- Holds a sliding filter drawer on top of a cooling fan, under the cover of an outdoor robot.
- Fan: 60 mm square, screw holes on a 50 mm square, air opening 57 mm. Datum is the fan's centre and top face.
- Drawer: 55.4 mm square, 7 high, open at the top, with a 52 mm square foam mat in it that stands 0.7 above its rim. It comes in level from one side only, and must stop centred over the fan. A removable panel then closes 0.4 mm behind its pull.
- The mat mustn't lift when air blows upward.
- A bar stands 30.5 mm from the centre, beside the drawer's path; the cover is 29 mm above the fan.
- A technician pulls the drawer by hand, without removing this part.
- Air up to about 70 °C, dusty and damp.
- 400 needed a year.

The drawer needs a floor, two sides, a stop and something over the mat. Printing PA12 powder makes all of these in one piece, bridges included, with no mould.

The base copies the fan: 60 mm square, 3 thick, with a 52 mm opening to match the mat. The drawer slides right over the four M4 screws, so their heads are countersunk. The side guides are only 38 mm long, which leaves the corners free for those heads.

The guides stand 56.2 mm apart and the bars 7.4 mm above the base, so the drawer has 0.4 mm of play on each side and above. A low wall at the far end stops it over the fan, and the panel behind its pull keeps it there, so the holder needs no catch. Three bars, 1.7 mm square and 13 mm apart, cross above the drawer and keep the mat down, pressed by 0.3 mm, while blocking little air. The whole part is 12.1 mm high, well under the cover.

The model, in CadQuery:

```python
"""Filter holder. Screwed on a fan. Its drawer slides in from -x, between two guides and under the bars that keep the mat down."""

import cadquery as cq

FAN = 60
FAN_PITCH = 50
MAT = 52
FILTER_BASE = 3
FILTER_WALL = 1.7
FILTER_BAR_PITCH = 13
GUIDE_LENGTH = 38
DRAWER = MAT + 2 * FILTER_WALL
DRAWER_H = 7
DRAWER_PLAY = 0.4
CLEARANCE = {3: 3.4, 4: 4.5, 5: 5.5, 6: 6.6, 8: 9}


def top(z):
    return cq.Workplane("XY", origin=(0, 0, z))


def countersinks(on, thread):
    """Holes for ISO 10642 screws."""
    return on.cskHole(CLEARANCE[thread], 2 * 1.12 * thread, 90)


inner, room = DRAWER / 2 + DRAWER_PLAY, DRAWER_H + DRAWER_PLAY

frame = (
    cq.Workplane("XY")
    .box(FAN, FAN, FILTER_BASE, centered=(True, True, False))
    .edges("|Z")
    .fillet(4)
    .faces(">Z")
    .workplane(origin=(0, 0, FILTER_BASE))
    .hole(MAT)
)
frame = countersinks(
    frame.faces(">Z").workplane(origin=(0, 0, FILTER_BASE)).rarray(FAN_PITCH, FAN_PITCH, 2, 2), 4
)

guides = (
    top(FILTER_BASE)
    .rarray(1, inner + FAN / 2, 1, 2)
    .rect(GUIDE_LENGTH, FAN / 2 - inner)
    .extrude(room + FILTER_WALL)
)
stop = (
    top(FILTER_BASE)
    .center((DRAWER + FAN) / 4, 0)
    .rect((FAN - DRAWER) / 2, GUIDE_LENGTH)
    .extrude(room)
)
bars = (
    top(FILTER_BASE + room)
    .rarray(FILTER_BAR_PITCH, 1, 3, 1)
    .rect(FILTER_WALL, FAN)
    .extrude(FILTER_WALL)
)

result = frame.union(guides).union(stop).union(bars)
```
